Design the bolt that closes the two jaws of an outdoor cable connector. It is tightened from the nut's end only, so nobody holds the head.

Heights are from the underside of the head:
- A 3 mm steel plate with a 9 mm square hole lies under the head, in a pocket of the plastic body that keeps it from turning.
- Above it, up to 5.5 mm, the plastic body has an 8.7 mm square hole with 1.6 mm corner radii. The bolt must stay put in it during assembly.
- Further up are round holes of at least 8.4 mm.
- The nut is M8 × 1.25. Its seat lies at 49.9 mm with the jaws shut and at 72.5 mm fully open, where it must still hold.
- Tension 10.6 kN, tightening torque up to 17 N m.
- 300,000 a year.

At 10.6 kN an M8 thread carries 10,600 / 36.6 = 290 MPa. Class 8.8 has ample reserve for the torsion on top, so 23MnB4 is cold headed, thread rolled, hardened and zinc flake coated.

The length comes from the open position: 77 mm leaves 4.5 mm in the nut when its seat is at 72.5. The thread is 37 mm long and starts at 40 mm, well below the lowest seat.

An 8.5 mm square neck, 5 mm long, passes through the plate and into the plastic. The plate's hole stops it turning. In the plastic only its corners bite, by 0.2 mm across the diagonal, which holds the bolt without splitting the body.

The shank is 7.2 mm, about the pitch diameter, as thread rolling needs. The head is a low dome, 16.2 mm across and 3 mm high.

The model, in CadQuery:

```python
"""Bolt."""

import math

import cadquery as cq

THREAD_D, PITCH, BOLT_L, THREAD_L, SHANK_D = 8, 1.25, 77, 37, 7.2  # M8 to ISO 261
HEAD_D, HEAD_RIM, HEAD_H, HEAD_EDGE = 16.2, 1, 3, 0.3
SQUARE = 8.5
SQUARE_L = 5
SQUARE_R = 1

DOME_H = HEAD_H - HEAD_RIM
DOME_R = ((HEAD_D / 2) ** 2 + DOME_H**2) / (2 * DOME_H)
dome_mid = (HEAD_D / 4, DOME_R - HEAD_H - math.sqrt(DOME_R**2 - (HEAD_D / 4) ** 2))

bolt = (
    cq.Workplane("XZ")
    .moveTo(0, -HEAD_H)
    .threePointArc(dome_mid, (HEAD_D / 2, -HEAD_RIM))
    .lineTo(HEAD_D / 2, 0)
    .lineTo(SHANK_D / 2, 0)
    .lineTo(SHANK_D / 2, BOLT_L - THREAD_L)
    .lineTo(THREAD_D / 2, BOLT_L - THREAD_L)
    .lineTo(THREAD_D / 2, BOLT_L - PITCH / 2)
    .lineTo(THREAD_D / 2 - PITCH / 2, BOLT_L)
    .lineTo(0, BOLT_L)
    .close()
    .revolve(360, (0, 0), (0, 1))
    .edges("%CIRCLE")
    .filter(lambda e: abs(e.radius() - HEAD_D / 2) < 1e-4)
    .fillet(HEAD_EDGE)
)

# square neck
neck = cq.Workplane("XY").rect(SQUARE, SQUARE).extrude(SQUARE_L).edges("|Z").fillet(SQUARE_R)

result = bolt.union(neck)
```
